A driven, steered truck wheel is carried on one side by its gearcase; this part carries the other end of the axle. Measure from the axle. It holds a 6205 bearing (52 mm outside, 15 mm wide) flush with its inner face. Two blocks, 30 mm wide and centred 68 mm either side, offer it M8 threads 180 and 198 mm up, and 8 mm dowels 163 mm up, which stand out 10 mm; their lower ends are 153 mm up. A motor with a 100 mm square flange, centred 179 mm up, must draw out past it, and a plate closes the space at 233 mm. The floor is 105 mm below. Expect 6.5 kN upward and 2.5 kN outward at the bearing. A fitter must be able to take it off to change the wheel and put it back in line. 150 a year.

The outward force sets the thickness. It pulls the plate away from the blocks, and at the lower screws bends it with 2.5 kN x 180 mm = 450 Nm. Two legs 38 mm wide, less a 9 mm hole each, and 20 mm thick take that at about 116 MPa.

The legs exist because the motor must pass. A notch 104 mm wide, open at the top, leaves 2 mm on each side of its flange.

Below, the plate narrows to a rounded end about the bearing, 65 mm clear of the floor. The bearing's seat is 15 mm deep, and a 44 mm hole through the remaining 5 mm leaves a shoulder against the outward force.

To come back in line, it has one round dowel hole and one slot. The slot forgives the blocks' spacing, while the pair still fixes height, side and angle.

The outline is laser-cut from S355; bearing seat, dowel hole and slot are machined in one set-up, so that they agree.

CAD program (FreeCAD, mm):

```python
"""Wheel cheek. Comes off sideways to change the wheel. One dowel in a round hole and one in a slot bring its bearing back in line, whatever their pitch.
Drawn lying on its outer face, z = 0, with the axle on z; y points up."""

import math
import FreeCAD as App
import Part
from FreeCAD import Vector

SIDES = (-1, 1)
CLEAR = {3: 3.4, 4: 4.5, 5: 5.5, 6: 6.6, 8: 9, 10: 11, 12: 13.5}
BEARINGS = {"6205": (25, 52, 15), "6203": (17, 40, 12), "6003": (17, 35, 10)}
TIGHT = 0.02
LEAD_IN = 0.5
WHEEL_D = 210
AXLE_Z = WHEEL_D / 2
STAGE_1 = (1.5, 18, 98)
STAGE_2 = (2, 17, 75)
LAY_UP = STAGE_2[0] * (STAGE_2[1] + STAGE_2[2]) / 2
MOTOR_UP = LAY_UP + STAGE_1[0] * (STAGE_1[1] + STAGE_1[2]) / 2
CHEEK_T = 20
CHEEK_HALF = 90
TABLE_Z = 338
CHEEK_BLOCK_X = 68
DOWEL_SLOT = 2
CHEEK_SCREWS = (-35, -53)
CHEEK_DOWEL_Z = -70
CHEEK_DOWEL = (8, 20)
CHEEK_BORE = 44
DOWEL_DEPTH = 12
MOTOR_FLANGE = 100


def both_sides(half):
    """The corners of a symmetric outline from those of its right half, listed upward."""
    return [*half, *((-p[0], *p[1:]) for p in reversed(half))]


def outline(*corners):
    """A polygon; a corner (x, y, r) is rounded."""
    points = [Vector(c[0], c[1], 0) for c in corners]
    arcs, ends = [], []
    for k, c in enumerate(corners):
        p = points[k]
        if len(c) > 2 and c[2]:
            back = (points[k - 1] - p).normalize()
            ahead = (points[(k + 1) % len(points)] - p).normalize()
            half = back.getAngle(ahead) / 2
            reach = c[2] / math.tan(half)
            middle = p + (back + ahead).normalize() * (c[2] / math.sin(half) - c[2])
            start, end = p + back * reach, p + ahead * reach
            arcs.append(Part.Arc(start, middle, end).toShape())
            ends.append((start, end))
        else:
            arcs.append(None)
            ends.append((p, p))
    edges = []
    for k, arc in enumerate(arcs):
        if arc:
            edges.append(arc)
        edges.append(Part.LineSegment(ends[k][1], ends[(k + 1) % len(ends)][0]).toShape())
    return Part.Face(Part.Wire(edges))


def prism(face, low, high):
    return face.translated(Vector(0, 0, low)).extrude(Vector(0, 0, high - low))


def drill(points, d, depth):
    return [Part.makeCylinder(d / 2, depth, Vector(x, y, CHEEK_T - depth)) for x, y in points]


def seat(points, d, depth):
    """Reamed or bored seats with a lead-in."""
    return drill(points, d, depth) + [Part.makeCone(d / 2, d / 2 + LEAD_IN, LEAD_IN, Vector(x, y, CHEEK_T - LEAD_IN)) for x, y in points]


WHEEL_BEARING = BEARINGS["6205"]
CHEEK_HOLES = [(s * CHEEK_BLOCK_X, TABLE_Z - AXLE_Z + z) for s in SIDES for z in CHEEK_SCREWS]
CHEEK_DOWELS = [(s * CHEEK_BLOCK_X, TABLE_Z - AXLE_Z + CHEEK_DOWEL_Z) for s in SIDES]


def dowel_slot():
    x, z = CHEEK_DOWELS[1]
    r = (CHEEK_DOWEL[0] + TIGHT) / 2
    left, right = x - DOWEL_SLOT / 2, x + DOWEL_SLOT / 2
    return Part.Face(Part.Wire([
        Part.LineSegment(Vector(left, z - r, 0), Vector(right, z - r, 0)).toShape(),
        Part.Arc(Vector(right, z - r, 0), Vector(right + r, z, 0), Vector(right, z + r, 0)).toShape(),
        Part.LineSegment(Vector(right, z + r, 0), Vector(left, z + r, 0)).toShape(),
        Part.Arc(Vector(left, z + r, 0), Vector(left - r, z, 0), Vector(left, z - r, 0)).toShape(),
    ]))


top, notch = TABLE_Z - AXLE_Z - 1, MOTOR_FLANGE / 2 + 2
part = prism(outline(*both_sides([(36, -40, 36), (CHEEK_HALF, 140, 60), (CHEEK_HALF, top), (notch, top), (notch, MOTOR_UP - notch, 8)])), 0, CHEEK_T)
cuts = [
    *seat([(0, 0)], WHEEL_BEARING[1], WHEEL_BEARING[2]),
    *drill([(0, 0)], CHEEK_BORE, CHEEK_T),
    *drill(CHEEK_HOLES, CLEAR[8], CHEEK_T),
    *drill(CHEEK_DOWELS[:1], CHEEK_DOWEL[0] + TIGHT, DOWEL_DEPTH),
    prism(dowel_slot(), CHEEK_T - DOWEL_DEPTH, CHEEK_T),
]
for tool in cuts:
    part = part.cut(tool)

result = part.removeSplitter()
Part.show(result)
```
